Small rollers in a robot's wheel turn on ball bearings, and each bearing needs a part that fits it to a thinner axle and keeps the roller off its support.

- Bearing: bore 8 mm, 6 mm wide; the inner ring is 11.5 mm across at its face and the outer ring starts at 12 mm.
- Axle: 6 mm, pushed through from one end after the bearings are in.
- The support's face is 1.6 mm outside the bearing's outer face.
- A sleeve touches the inner ring's other face.
- Locknuts on the axle draw the two supports together. That force may pass through inner rings only.
- Radial load: up to 441 N.
- 3200 a year; dry indoor floors, with dust.

With 3200 a year and only 0.95 mm of wall between a 6 mm axle and an 8 mm bearing, this is a job for bar turning. Stainless 303 cuts cleanly, carries the load in that thin wall and needs no coating.

A flange 1.5 mm thick fills the gap to the support except for 0.1 mm, so the roller goes in freely and the nuts close the rest. It is 11 mm across, smaller than the inner ring's face, so it cannot rub on the outer ring.

The journal is 8.005 mm for a light press and stays in the bearing while the roller is handled. It is 5 mm long in a 6 mm ring. The last millimetre stays free, so the sleeve bears on the ring and never on the collar. The 6.1 mm bore has 0.3 mm chamfers at both ends to guide the axle's tip.

The model, in FreeCAD:

```python
"""Roller collar."""

import FreeCAD as App
import Part
from FreeCAD import Vector

JOURNAL_PRESS = 0.005
EDGE = 0.3
LEAD = 0.5
ROLLER_BEARING = (8, 19, 6)
COLLAR_D = 11
COLLAR_T = 1.5
COLLAR_L = 5
AXLE_HOLE = 6.1


def turned(outline):
    """A piece turned about z, from the (diameter, z) corners of its half section."""
    points = [Vector(d / 2, 0, z) for d, z in outline]
    half = Part.Face(Part.makePolygon(points + points[:1]))
    return half.revolve(Vector(0, 0, 0), Vector(0, 0, 1), 360)


journal = ROLLER_BEARING[0] + JOURNAL_PRESS
collar = turned([(AXLE_HOLE, COLLAR_T - EDGE), (AXLE_HOLE + 2 * EDGE, COLLAR_T), (COLLAR_D - 2 * LEAD, COLLAR_T), (COLLAR_D, COLLAR_T - LEAD), (COLLAR_D, 0), (journal, 0),
                 (journal, EDGE - COLLAR_L), (journal - 2 * EDGE, -COLLAR_L), (AXLE_HOLE + 2 * EDGE, -COLLAR_L), (AXLE_HOLE, EDGE - COLLAR_L)])

result = collar
Part.show(result)
```
